A sprung arm on a bench bag sealer flies open when the operator lets go, and this piece stops it. It is glued to a flat steel shelf. Taking x and y from the hinge pin's middle, the arm's solid heel lands flat and parallel over x −20 to −9 mm, y ±20 mm, about 410 mm², and rests 8 mm above the shelf.

The shelf is free from its rear edge at x −23 forward to two screw heads, 9.3 mm across, at x 0, y ±20.5. The shelf is 48 mm wide.

Each knock brings about 1.4 J. The arm may sink in for a moment, but must not strike through. Indoors, 10 to 35 °C. Quantity: 10,000 a year.

The rest height fixes the thickness at 8 mm. What remains is hardness and outline.

The knock puts 1.4 J into 410 mm² × 8 mm, or 0.43 J/cm³. Natural rubber of 80 Shore A, with a modulus near 9 MPa, takes that at roughly 30 to 40% squeeze. A soft 40 Shore A grade, near 1.7 MPa, would be squeezed by some 70% and almost strike through.

The block is 17.5 × 48 mm, so it reaches about 3 mm past the heel at front and rear and 4 mm at each side. The solid heel is therefore borne over its whole face. Its front stops at x −5.5, just short of the screw heads. Corners are rounded to 2 mm. A plain flat shape can be cut from sheet with a steel-rule die.

The part in CadQuery (millimetres):

```python
"""Buffer."""

import cadquery as cq

BUFFER_T = 8
BUFFER_REAR = -23
BUFFER_FRONT = -5.5
BUFFER_Y = 24

result = (
    cq.Workplane("XY")
    .center((BUFFER_REAR + BUFFER_FRONT) / 2, 0)
    .rect(BUFFER_FRONT - BUFFER_REAR, 2 * BUFFER_Y)
    .extrude(BUFFER_T)
    .edges("|Z")
    .fillet(2)
)
```
